- One of two legs that join a welding machine's upright column to its magnetic feet. 100 a year.
- Datum: the column's axis, and the steel plate that the machine stands on.
- Column: mild steel tube, 40 mm square, wall 2 mm, corners 4 mm. The leg meets one side face, 20 mm from the axis, and points 37.5° away from that face's forward direction. Its centre line passes 21 mm outside the column's axis.
- Foot plate: lies on the leg, its underside 55 mm above the work. Four M5 screws pass down at 85.5 and 165.5 mm along the leg, 10 mm each side of its centre line, into a loose threaded strip 92 × 30 × 6 mm inside the leg.
- A magnet stands beside the leg, from 30 mm off its centre line.
- Nothing may touch the work or stand out behind the column.
- Load: up to 95 N m of bending at the column. Spatter and knocks.

The leg must be weldable to a mild steel column and hollow enough for a 30 mm strip. Square S235 tube, 40 × 3 mm, does both: it is 34 mm wide inside, and with its top at 55 mm it clears the work by 15 mm.

It is sawn to end 183 mm from the column's axis, 17.5 mm past the outer screws. The other end has two cuts. One is the 37.5° mitre that lies on the column. Alone, it would leave a point 21 mm behind the column, so a second cut, square to the first, takes the heel off.

The inner side wall just misses the column's flat, so top and bottom wall carry the load over about 20 mm: 95 000 / (37 × 20 × 3) = 43 N/mm². The column's wall is only 2 mm, which keeps the fillet's throat to about 1.4 mm, so the weld sees 95 000 / (37 × 20 × 1.4) = 92 N/mm². A fillet in S235 may bear about 200, so a plain one will do.

Four 5.5 mm holes go through the top wall only. The 3 mm wall is too thin to tap for these screws, hence the strip.

The part in build123d (millimetres):

```python
"""Left leg. x runs outward along its centre line, from abreast of the column's axis, which stands at y = 21; z = 0 is the tube's mid-height, 35 mm above the steel plate."""

import math
from dataclasses import dataclass
from build123d import *

PITCH = {2.5: 0.45, 3: 0.5, 4: 0.7, 5: 0.8, 6: 1.0, 8: 1.25, 10: 1.5}
TAP_DRILL = {2.5: 2.05, 3: 2.5, 4: 3.3, 5: 4.2, 6: 5.0, 8: 6.8, 10: 8.5}
CLEARANCE = {2.5: 2.9, 3: 3.4, 4: 4.5, 5: 5.5, 6: 6.6, 8: 9.0}
COUNTERBORE = {4: 8.0, 5: 10.0, 6: 11.0}
SUNK_HEAD = 2.24  # ISO 10642: head over thread
LEAD_IN = 0.5
TUBE, TUBE_WALL, TUBE_R = 40, 3, 4
LEG_SPREAD, LEG_END, LEG_SIDE, LEG_HEEL = 37.5, 183, 21, -4
FOOT_L = 115
FOOT_ROW = 40
LEG_HOLE = 10
STRIP_T = 6
FOOT_AT = LEG_END - FOOT_L / 2


def polar(r, angle):
    return r * math.cos(math.radians(angle)), r * math.sin(math.radians(angle))


def swung(spot, angle):
    c, s = polar(1, angle)
    return spot[0] * c - spot[1] * s, spot[0] * s + spot[1] * c


WAYS = {"+X": (1, 0, 0), "-X": (-1, 0, 0), "+Y": (0, 1, 0), "-Y": (0, -1, 0), "+Z": (0, 0, 1), "-Z": (0, 0, -1)}


@dataclass(frozen=True)
class Holes:
    """Like holes in one face: drilled, tapped, reamed, bored, counterbored or countersunk. d is the screw's size where there is one."""

    kind: str
    way: object
    spots: list
    d: float
    depth: float
    through: bool = False
    sink: float = 0

    @property
    def out(self):
        return Vector(WAYS.get(self.way, self.way))

    @property
    def pilot_depth(self):
        return self.depth + 2 * PITCH[self.d]

    def places(self, lift=0):
        return [Plane(Vector(spot) + self.out * lift, z_dir=self.out).location for spot in self.spots]

    def threads(self):
        return [{"male": False, "d": self.d, "pitch": PITCH[self.d], "from": list(spot), "to": list(Vector(spot) - self.out * self.depth)} for spot in self.spots]

    def outline(self):
        r, z = self.d / 2, -self.depth
        if self.kind == "tapped" and not self.through:
            core = TAP_DRILL[self.d] / 2
            return [(0, 0), (r, 0), (r, z), (core, z), (core, -self.pilot_depth), (0, -self.pilot_depth - 0.6 * core)]
        if self.kind in ("reamed", "bored"):
            return [(0, 0), (r + LEAD_IN, 0), (r, -LEAD_IN), (r, z), (0, z)]
        if self.kind == "counterbored":
            wide, r = COUNTERBORE[self.d] / 2, CLEARANCE[self.d] / 2
            return [(0, 0), (wide, 0), (wide, -self.sink), (r, -self.sink), (r, z), (0, z)]
        if self.kind == "countersunk":
            wide, r = SUNK_HEAD * r, CLEARANCE[self.d] / 2
            return [(0, 0), (wide, 0), (r, r - wide), (r, z), (0, z)]
        return [(0, 0), (r, 0), (r, z), (0, z if self.through else z - 0.6 * r)]


def half_section(points, plane=Plane.XZ):
    with BuildSketch(plane) as sketch:
        with BuildLine():
            Polyline(*points, close=True)
        make_face()
    return sketch.sketch


def drill(*groups):
    for holes in groups:
        tool = Solid.revolve(half_section(holes.outline()).face(), 360, Axis.Z)
        add([place * tool for place in holes.places()], mode=Mode.SUBTRACT)


def tube_section(plane, wall):
    with BuildSketch(plane) as sketch:
        RectangleRounded(TUBE, TUBE, TUBE_R)
        RectangleRounded(TUBE - 2 * wall, TUBE - 2 * wall, TUBE_R - wall, mode=Mode.SUBTRACT)
    return sketch.sketch


def on_leg(x, y, side):
    """A point of the stand's plan, in the coordinates of the leg on that side."""
    along, across = swung((x, y), -LEG_SPREAD)
    return along, side * (across - LEG_SIDE)


STRIP_HOLES = Holes("tapped", "+Z", [(sx * FOOT_ROW, sy * LEG_HOLE, STRIP_T) for sx in (-1, 1) for sy in (-1, 1)], 5, STRIP_T, True)
LEG_HOLES = Holes("drilled", "+Z", [(FOOT_AT + x, y, TUBE / 2) for x, y, z in STRIP_HOLES.spots], CLEARANCE[5], TUBE_WALL, True)
LEG_EARTH = Holes("tapped", "-Y", [(FOOT_AT + 8, -TUBE / 2, -11)], 5, TUBE_WALL, True)  # for a bonding strap to the work; its screw carries no load
side = -1

with BuildPart() as part:
    extrude(tube_section(Plane.YZ.offset(-TUBE), TUBE_WALL), LEG_END + TUBE)
    with BuildSketch():  # mitre against the column, and the heel cut back
        Polygon(*[on_leg(x, y, side) for x, y in [(LEG_HEEL, TUBE / 2), (2 * LEG_END, TUBE / 2), (LEG_HEEL, 3 * LEG_END)]][::side], align=None)
    extrude(amount=TUBE, both=True, mode=Mode.INTERSECT)
    drill(LEG_HOLES)
    if side > 0:
        drill(LEG_EARTH)

result = part.part
```
